- Pivot of one swinging blade on a mower's cutting disc. The blade must turn freely and never be clamped.
- Blade: 0.6 mm thick, with a 6 mm hole.
- Disc: a brass M4 insert, 6 mm deep and 5 across, flush with the face over the blade.
- Under the blade, a plate 5.2 mm from the disc's face has a 12 mm hole. The owner changes the blade through it with a household screwdriver.
- Load: 13 N outward at 2,300 rpm, and blows when the blade meets a stone.
- Environment: wet grass and grit.
- Number needed: 180,000 a year, plus spares.

To leave the blade free, the screw seats on its own shoulder. This is 5.7 mm across and 1.2 long, which gives a 0.6 mm blade with a 6 mm hole play both ways.

The head is 10 mm across: it passes the 12 mm hole, yet covers the blade's hole by 2 mm all round. At 2.2 mm thick it ends 1.8 mm short of the plate. A slot 1.2 wide and 1.1 deep takes a plain screwdriver.

Above the shoulder a 3.1 mm neck lets the M4 thread run out, so the shoulder seats squarely. About 4.4 mm of thread engages the insert. The steady 13 N makes only 2 MPa of shear in the neck; stones are the reason for hardening to 34 HRC.

The screw's shape alone doesn't keep blows and vibration from working it loose, and a loose screw can throw its blade. So it goes in with a removable thread locker. This is coated dry onto the thread after plating, on spare screws too, and the owner fits new ones with each change of blades. The coat isn't drawn.

At 180,000 a year cold heading wastes almost no steel, and the thread is rolled. 23MnB4 suits both steps and hardens in oil. Plating protects it against the wet.

The part in CadQuery (millimetres):

```python
"""Blade screw."""

import cadquery as cq

BLADE_SHOULDER, BLADE_HEAD, BLADE_RELIEF, BLADE_THREAD = (5.7, 1.2), (10, 2.2), (3.1, 1.1), 5.5

(d, height), (head, thick) = BLADE_SHOULDER, BLADE_HEAD
shank, relief = BLADE_RELIEF

screw = (
    cq.Workplane("XZ")
    .polyline([
        (0, -thick),
        (head / 2 - 1, -thick),
        (head / 2, -thick + 1),
        (head / 2, 0),
        (d / 2, 0),
        (d / 2, height),
        (shank / 2, height),
        (shank / 2, height + BLADE_THREAD),
        (0, height + BLADE_THREAD),
    ])
    .close()
    .revolve(360, (0, 0, 0), (0, 1, 0))
)

# The thread carries a dry coat of removable thread locker, which isn't drawn
thread = cq.Workplane("XY", origin=(0, 0, height + relief)).circle(4 / 2).extrude(BLADE_THREAD - relief)
slot = cq.Workplane("XY", origin=(0, 0, -thick)).rect(12, 1.2).extrude(1.1)

result = screw.union(thread).cut(slot)
```
